- Keeps fingers out of a pinion and its mesh with a toothed ring, on the lifting plate of a vehicle.
- Datum: the ring's centre, and the plate's top face.
- Pinion: 55 mm over its teeth, 165 mm from the centre; the top of its teeth is 22 mm above the plate.
- Ring: 285 mm over its teeth, at the same height. Above the teeth a round hub of 240 mm diameter rises to the deck.
- A screw head under the turning deck passes 26.2 mm above the plate, at a radius of 188 mm.
- The plate ends 246 mm from the centre, where an upright guard closes it off, 25 mm high.
- Two M4 threads in the plate: 216 mm from the centre, 44 mm to either side of the pinion's line.
- It comes off for service. 150 a year.

Between the teeth at 22 mm and the passing screw head at 26.2 there is room for a thin sheet and little else. I use 1.5 mm aluminium. Its underside is 23 mm above the plate and its top 24.5, which leaves 1 mm below and 1.7 above.

The hood is a channel with feet, laser-cut and bent four times, the feet first. The walls stand 64 mm apart, 4.5 mm clear of the pinion on each side. The channel runs back to 245 mm, where the plate's own guard closes its end, so it needs no end wall.

At the front the walls stop short of the ring. Only the roof goes on, as a tongue 50 mm wide that covers the mesh. It ends 124 mm from the centre, 4 mm before the hub.

Two M4 screws through the feet hold it, and they can be reached from above once the deck is off.

CAD program (CadQuery, mm):

```python
"""Pinion hood. The ring's centre is at x = y = 0, and the pinion lies toward +y. Heights count from the floor: the plate's top face is at z = 249."""

import cadquery as cq


def both(x, y):
    """A place and its mirror image in x."""
    return [(x, y), (-x, y)]


CLEAR = {3: 3.4, 4: 4.5, 5: 5.5, 6: 6.6, 8: 9, 10: 11, 12: 13.5}
SKIN = 1.5
CARRIER_Z, CARRIER_T = 234, 15
CARRIER_TOP = CARRIER_Z + CARRIER_T
GEAR_W = 20
GEAR_Z = 251
HOOD_X, HOOD_FOOT, HOOD_Y, HOOD_TONGUE, HOOD_SCREWS = 32, 52, (142, 245), (50, 124), both(44, 216)
HOOD_TOP = GEAR_Z + GEAR_W + 1 + SKIN


def make_pinion_hood():  # finger guard
    (front, rear), (wide, tip) = HOOD_Y, HOOD_TONGUE
    inside, outside = HOOD_X, HOOD_X + SKIN
    half = [
        (inside, HOOD_TOP - SKIN),
        (inside, CARRIER_TOP),
        (HOOD_FOOT, CARRIER_TOP),
        (HOOD_FOOT, CARRIER_TOP + SKIN),
        (outside, CARRIER_TOP + SKIN),
        (outside, HOOD_TOP),
    ]
    hood = (
        cq.Workplane("XZ", origin=(0, rear, 0))
        .polyline(half + [(-x, z) for x, z in half[::-1]])
        .close()
        .extrude(rear - front)
    )

    # the bends: inner radius SKIN, outer radius 2 * SKIN
    for x, z, radius in (
        (inside, HOOD_TOP - SKIN, SKIN),
        (outside, CARRIER_TOP + SKIN, SKIN),
        (outside, HOOD_TOP, 2 * SKIN),
        (inside, CARRIER_TOP, 2 * SKIN),
    ):
        hood = (
            hood.edges("|Y")
            .filter(lambda e: abs(abs(e.Center().x) - x) < 0.01 and abs(e.Center().z - z) < 0.01)
            .fillet(radius)
        )

    tongue = (
        cq.Workplane("XY", origin=(0, tip, HOOD_TOP - SKIN))
        .box(wide, front - tip, SKIN, centered=(True, False, False))
        .edges("|Z and <Y")
        .fillet(4)
    )
    hood = hood.union(tongue)  # over the mesh

    screws = (
        cq.Workplane("XY", origin=(0, 0, CARRIER_TOP))
        .pushPoints(HOOD_SCREWS)
        .circle(CLEAR[4] / 2)
        .extrude(SKIN)
    )
    return hood.cut(screws)


result = make_pinion_hood()
```
